Each arm of a lifting gripper is a pair of upright 4 mm plates, 7.9 mm apart. A block is needed at their outer ends. The datum is the lever pivot between the plates; the plates' lower edge is 14 mm below it and their ends are 35 mm outward.

- Hold the plates at their spacing and be welded to both. Their lower edges can be stepped to suit.
- Take a plastic foot from below on an M4 screw, 27.5 mm outward. The screw reaches 5.7 mm above the plates' lower edge.
- Stop the lever after 27° of swing. Its leg hangs 21.5 mm down, with its outer face 9.5 mm outward from the pivot. The stop can see 135 N.
- With the lever at rest, its underside comes to 7.6 mm above the plates' lower edge at the stop.
- 60 a year.

One piece has to space the plates, hold a thread and stop a lever. I mill it from S355, which welds to the plates and takes the thread directly.

Its section is a T. The 7.9 mm stem fits between the plates and sets their gap. The flange is 15.9 mm wide and 2.5 mm thick; it lies in steps under both plates, so the block locates itself and pushes from the foot pass straight into steel.

The inner end is the stop. With the leg's face 9.5 mm from the pivot, 27° of swing puts contact at 9.5 / cos 27° + 14 × tan 27° = 17.8 mm outward. The block runs from there to the plates' ends, 17.2 mm in all.

It is 7 mm high. That holds the full 5.7 mm of screw and stays under the resting lever. The M4 hole goes right through, which makes it easy to tap and clean.

The part in CadQuery (millimetres):

```python
"""Foot block. Spaces the wings (the arm's two plates), takes the foot's M4 screw and stops the lever.

The origin is on the screw's axis, level with the wings' lower edges: 27.5 outward from the lever pivot and 14 below it.
x points outward and z up. Sizes in _R count from the gripper's middle axis, those in _H from the soles of its feet."""

import math
import cadquery as cq

PIVOT_R, PIVOT_H = 33, 26  # lever pivot in the wings
SWING = 27  # of the levers, up to their stop; the rated bores are gripped at 18 to 25.5
M4 = 4
LEVER_STOCK = 8
WING_T = 4
LEVER_T = LEVER_STOCK - 0.4  # levers and lugs are ground on both sides, so that the plate's tolerance takes no side play
WING_GAP = LEVER_T + 0.3
WING_FACE = WING_GAP / 2 + WING_T
DISC_T = 5
DISC_H = 7
WING_H = DISC_H + DISC_T
WING_END_R = 68
FOOT_R = 60.5
BLOCK_T, BLOCK_FLANGE_T = 7, 2.5  # its flange lies in a step of each wing
BOSS_RAD = 12.5
JAW_W = 22
JAW_OUT = JAW_W - BOSS_RAD
STOP_R = PIVOT_R + JAW_OUT / math.cos(math.radians(SWING)) + (PIVOT_H - WING_H) * math.tan(math.radians(SWING))  # where the jaw meets the foot block

stop = cq.Workplane("XY", origin=(STOP_R - FOOT_R, 0, 0))
web = stop.box(WING_END_R - STOP_R, WING_GAP, BLOCK_T, centered=(False, True, False))
flange = stop.box(WING_END_R - STOP_R, 2 * WING_FACE, BLOCK_FLANGE_T, centered=(False, True, False))
block = web.union(flange).faces("<Z").workplane(origin=(0, 0, 0)).hole(M4)

result = block
```
